A fuel filter has to stand beside the engine of a slope mower, carried from the inner face of the right side plate, which is flat steel there.

Take the filter's centre and the underside of its foot as datum. The plate is 74 mm outboard. The foot is 126 mm long fore and aft, 30 mm wide and 4 mm thick, with two M6 screw holes 54 mm ahead of and behind the centre. The bowl above is 84 mm across. The filter weighs 0.6 kg full; allow 5 g of vibration. It must come off from above, with no loose nut to hold.

A lift actuator moves underneath, so keep everything within 10 mm below the foot. Expect petrol drips and rain. We build 500 a year.

Only 10 mm is free below the foot and no nut may be held, so the support is a flat plate with its own threads. It is 6 mm S235, laser cut, then drilled and tapped M6 at the two screw places. A 10 mm screw through the 4 mm foot engages the full 6 mm, one screw diameter.

Strength doesn't set that thickness. At 5 g the filter puts 0.6 × 9.81 × 5 × 0.074 = 2.2 N m on the weld, under 3 MPa in a plate 136 mm long.

The plate runs from the side plate to 30 mm past the screw line, and the bowl overhangs it by 12 mm. Each screw hole has 11 mm of metal to the end. The two free corners are rounded to 16 mm. One straight edge is welded to the side plate, and the coating follows the welding.

CAD program (build123d, mm):

```python
"""Filter shelf."""

from build123d import *

SIDES = (-1, 1)  # ahead, behind
LUG_T = 6
SIDE_Y, SIDE_T = 523, 3
INNER_Y = SIDE_Y - SIDE_T
FILTER_AT = (-80, 446)
FILTER_EARS = 54


def outline(corners):
    """A face through corners (x, y) or (x, y, radius)."""
    with BuildSketch() as face:
        Polygon(*[c[:2] for c in corners], align=None)
        for x, y, *radius in corners:
            if radius:
                fillet(face.vertices().sort_by_distance((x, y, 0))[0], radius[0])
    return face.sketch


def discs(d, places):
    with BuildSketch() as face:
        with Locations(*places):
            Circle(d / 2)
    return face.sketch


reach = INNER_Y - FILTER_AT[1]
with BuildPart() as shelf:
    with BuildSketch():
        add(outline([(-68, reach), (-68, -30, 16), (68, -30, 16), (68, reach)]))
        add(discs(6, [(s * FILTER_EARS, 0) for s in SIDES]), mode=Mode.SUBTRACT)
    extrude(amount=-LUG_T)

result = shelf.part
```
